The drive wheels of a 2 kg robot vacuum cleaner need a tread that grips tiles, wood and short rugs and climbs 10 mm sills. The wheel's ABS rim is 16 mm wide. It measures 57 mm across beside the middle and 56.6 mm at both faces, and carries a bead in the middle, 58.6 mm across and 1.6 mm wide at its crest. The gearbox turns the wheel at 88 rpm, which must give 0.3 m/s. The housing leaves a radius of 35 mm about the axle. Each wheel carries about 7 N and pulls 3.7 N steadily, up to 12 N in peaks, in both directions. It must not creep on the rim, since wheel turns measure distance. Count on 200,000 a year.

Speed sets the diameter: 300 mm/s at 88 rpm needs 65 mm, which leaves 2.5 mm to the housing.

A stretched-on rubber ring could creep and spoil the distance count. I mould thermoplastic elastomer straight over the rim as a second shot; it bonds to the ABS, and the bead keys it against sliding off sideways.

For sills, two rows of 20 grooves, about 4 mm wide and 1.7 mm deep, leave blocks that can hook on an edge. The rows are staggered by half a pitch, so a block in one row always meets the floor beside a groove in the other, and the wheel runs smoothly. A plain ring 1.2 mm wide joins them in the middle. At least 1.4 mm of elastomer remains over the bead.

The tread is crowned by 0.3 mm toward its shoulders. Each groove opens to its own side face and widens toward it, so the two mould halves release it without slides.

CAD program (build123d, mm):

```python
"""Tyre."""

from build123d import *

DRAFT = 1
RIB_DRAFT = 0.6  # ribs, posts and free walls
PLAY = 0.2  # the rim's radius falls by so much from beside the bead to each face
TYRE_D = 65
TYRE_W = 16
TREADS, TREAD_DEPTH, TREAD_GAP = 20, 2, 4
HUB_D = 57


def drafted(sketch, z0, z1, draft=DRAFT):
    """The sketch extruded from z0 to z1, up or down, narrowing by the draft."""
    with BuildPart() as solid:
        extrude(sketch, abs(z1 - z0), dir=(0, 0, 1), taper=draft)
        if z1 < z0:
            mirror(about=Plane.XY, mode=Mode.REPLACE)
    return Pos(0, 0, z0) * solid.part


def rib(xs, ys, z0, z1, draft=RIB_DRAFT):
    """A drafted block, with the sizes xs and ys at z0; one number is a half width."""
    (x0, x1), (y0, y1) = (v if isinstance(v, tuple) else (-v, v) for v in (xs, ys))
    with BuildSketch() as plan:
        with Locations(((x0 + x1) / 2, (y0 + y1) / 2)):
            Rectangle(abs(x1 - x0), abs(y1 - y0))
    return drafted(plan.sketch, z0, z1, draft)


def profile(points, plane):
    """A closed sketch through points; three numbers in a row are an arc to that point, with its radius."""
    with BuildSketch(plane) as section:
        with BuildLine():
            for a, b in zip(points, points[1:] + points[:1]):
                if len(b) == 3:
                    RadiusArc(a[:2], b[:2], b[2])
                else:
                    Line(a[:2], b)
        make_face()
    return section.sketch


def turned(points):
    """A profile of (radius, z), revolved about z."""
    with BuildPart() as solid:
        revolve(profile(points, Plane.XZ), Axis.Z)
    return solid.part


def rim_profile():
    """The hub's rim from face to face, with a bead that keys the tyre."""
    r, mid = HUB_D / 2, TYRE_W / 2
    return [(r - PLAY, 0), (r, mid - 1), (r + 0.8, mid - 0.8), (r + 0.8, mid + 0.8), (r, mid + 1), (r - PLAY, TYRE_W)]


r, mid = TYRE_D / 2, TYRE_W / 2
with BuildPart() as tyre:
    add(turned([*rim_profile()[::-1], (r - 1.2, 0), (r - 0.3, 1), (r, mid), (r - 0.3, TYRE_W - 1), (r - 1.2, TYRE_W)]))
    for z0, z1, start in ((0, mid - 0.6, 0), (TYRE_W, mid + 0.6, 180 / TREADS)):  # two staggered rows of grooves
        with PolarLocations(0, TREADS, start_angle=start):
            add(rib((r - TREAD_DEPTH, r + 1), TREAD_GAP / 2, z0, z1, 2), mode=Mode.SUBTRACT)

result = tyre.part
```
